A multicopter stands on two legs, and this part fixes one to the hub. Take as datum the point where the leg's axis meets the underside of the hub's lower deck, x outboard.

The leg is a 16 mm tube that splays 24° outward from plumb. A 3.2 mm hole crosses it along y, 19 mm from its top end. An arm hinge stands on the deck above, and its four M2.5 screws can be shared: they come from below at x = 24 and 44, y = ±9 mm, through the 2 mm deck. They are 10 mm long, with 4 mm to go into the hinge.

A landing at 3 g pushes up with 59 N at the skid, 137 mm outboard. The folded arm comes down outside, so stay within x = 51. The workshop must be able to change a leg from below without taking the hinge off. Outdoors, 1,000 a year.

The deck alone would flex under the leg, so I let a flange reach outboard under the hinge and share its screws. The leg's moment then goes into the hinge. Prying about the flange's outer edge at x = 48, the landing pulls on the inboard pair with 59 x 89 / 24 = 220 N, little for two M2.5 screws.

The screws leave 4 mm for the flange under their heads. It is 6 mm thick nearer the leg, with the heads sunk in 5 mm bores, and grows into a base square to the leg.

A 21 mm barrel holds the tube over 26 mm in a 16.05 mm bore. A 1.2 mm slit on the inboard side, where the leg doesn't pry, lets one M3 cross bolt close it, and two flats seat its head and nut. At this end, that bolt is all that a new leg needs.

It is milled from 6061 flat bar, the barrel on an angle plate, and anodised.

The model, in CadQuery:

```python
"""Leg socket. Its flange reaches under the side hinge, whose bracket hands the leg's moment to both hub plates"""

import math
import cadquery as cq


def sin(degrees):
    return math.sin(math.radians(degrees))


def cos(degrees):
    return math.cos(math.radians(degrees))


def tan(degrees):
    return math.tan(math.radians(degrees))


TUBE_D = 16
SEAT_PLAY = 0.05  # of a slit seat before its screw is drawn
SEAT_BORE = TUBE_D + SEAT_PLAY
CLEAR_M25, CLEAR_M3 = 2.7, 3.2  # ISO 273 fine
HINGE_SCREW_R, HINGE_SCREW_PITCH = 87.5, (20, 18)
PIVOT_R = 113.5
FEET = [(HINGE_SCREW_R - PIVOT_R + i * HINGE_SCREW_PITCH[0] / 2, j * HINGE_SCREW_PITCH[1] / 2) for i in (-1, 1) for j in (-1, 1)]
SLIT_W = 1.2
SLIT_SAW_D = 25
LEG_X, LEG_SPLAY = 53.5, 24
FLANGE_W, FLANGE_X, FLANGE_CORNER_R = 25, (-9, 48), (10, 4)  # inboard, outboard
FLANGE_T, FLANGE_ROOT_T, FLANGE_STEP_X, FLANGE_BORE_D = 4, 6, 37, 5
SOCKET_D, SOCKET_FLATS, SOCKET_L, SOCKET_SEAT, SOCKET_BASE = 21, 20, 32, 6, 15
SOCKET_CORE_D, SOCKET_FILLET, SOCKET_LEAD_IN, SOCKET_SAW_AT = 12, 1, 0.5, (-16, -28.5)
CROSS_BOLT_AT = 25
FLANGE_HOLES = [(PIVOT_R + x - LEG_X, y) for x, y in FEET]  # the flange shares the screws of the side hinge
FLANGE_ROOT_X = (SOCKET_BASE - FLANGE_ROOT_T * cos(LEG_SPLAY)) / sin(LEG_SPLAY)
LEG_AXIS = cq.Plane(origin=(0, 0, 0), xDir=(cos(LEG_SPLAY), 0, sin(LEG_SPLAY)), normal=(-sin(LEG_SPLAY), 0, cos(LEG_SPLAY)))
LEG_SIDE = cq.Plane(origin=(0, 0, 0), xDir=(cos(LEG_SPLAY), 0, sin(LEG_SPLAY)), normal=(0, -1, 0))


def barrel_outline():
    """Seen along the leg, with flats for the cross bolt's head and nut."""
    return cq.Sketch().circle(SOCKET_D / 2).rect(2 * SOCKET_D, SOCKET_FLATS, mode="i")


rear, front = FLANGE_X

# Stepped flange, which thickens to a base square to the leg
flange = (
    cq.Workplane("XZ")
    .polyline([
        (rear, 0), (rear, -FLANGE_ROOT_T - (FLANGE_ROOT_X - rear) * tan(LEG_SPLAY)), (FLANGE_ROOT_X, -FLANGE_ROOT_T),
        (FLANGE_STEP_X, -FLANGE_ROOT_T), (FLANGE_STEP_X, -FLANGE_T), (front, -FLANGE_T), (front, 0),
    ])
    .close()
    .extrude(FLANGE_W / 2, both=True)
    .edges(cq.selectors.NearestToPointSelector((FLANGE_STEP_X, 0, -FLANGE_T)))
    .fillet(SOCKET_FILLET)
    .edges("|Z and <X")
    .fillet(FLANGE_CORNER_R[0])
    .edges("|Z and >X")
    .fillet(FLANGE_CORNER_R[1])
)

# Barrel
base = cq.Workplane(LEG_AXIS).workplane(offset=-SOCKET_BASE)
barrel = base.placeSketch(barrel_outline()).extrude(SOCKET_BASE - SOCKET_L)


def at_root(edge):
    """Whether the edge is where the barrel meets the flange."""
    center = base.plane.toLocalCoords(edge.Center())
    return abs(center.z) < 1e-3 and center.Length < SOCKET_D / 2


socket = flange.union(barrel).edges().filter(at_root).fillet(SOCKET_FILLET)

# Seat with its lead-in
r, core = SEAT_BORE / 2, SOCKET_CORE_D / 2
seat = (
    cq.Workplane(LEG_SIDE)
    .polyline([
        (0, SOCKET_SEAT), (core, SOCKET_SEAT), (core, -SOCKET_SEAT), (r, -SOCKET_SEAT), (r, SOCKET_LEAD_IN - SOCKET_L),
        (r + SOCKET_LEAD_IN, -SOCKET_L), (0, -SOCKET_L),
    ])
    .close()
    .revolve(360, (0, 0), (0, 1))
)

# Slit on the inboard side, where the leg does not pry; the cross bolt draws it shut
slit = (
    cq.Workplane(LEG_SIDE)
    .center(SOCKET_SAW_AT[0], -SOCKET_L)
    .slot2D(2 * (SOCKET_SAW_AT[1] + SOCKET_L) + SLIT_SAW_D, SLIT_SAW_D, 90)
    .extrude(SLIT_W / 2, both=True)
)
cross_bolt = cq.Workplane(LEG_SIDE).center(0, -CROSS_BOLT_AT).circle(CLEAR_M3 / 2).extrude(SOCKET_D, both=True)

screws = cq.Workplane("XY").pushPoints(FLANGE_HOLES).circle(CLEAR_M25 / 2).extrude(-2 * FLANGE_T)
bores = (
    cq.Workplane("XY")
    .workplane(offset=-FLANGE_T)
    .pushPoints(FLANGE_HOLES)
    .circle(FLANGE_BORE_D / 2)
    .extrude(-FLANGE_ROOT_T)
)

result = socket.cut(seat).cut(slit).cut(cross_bolt).cut(screws).cut(bores)
```
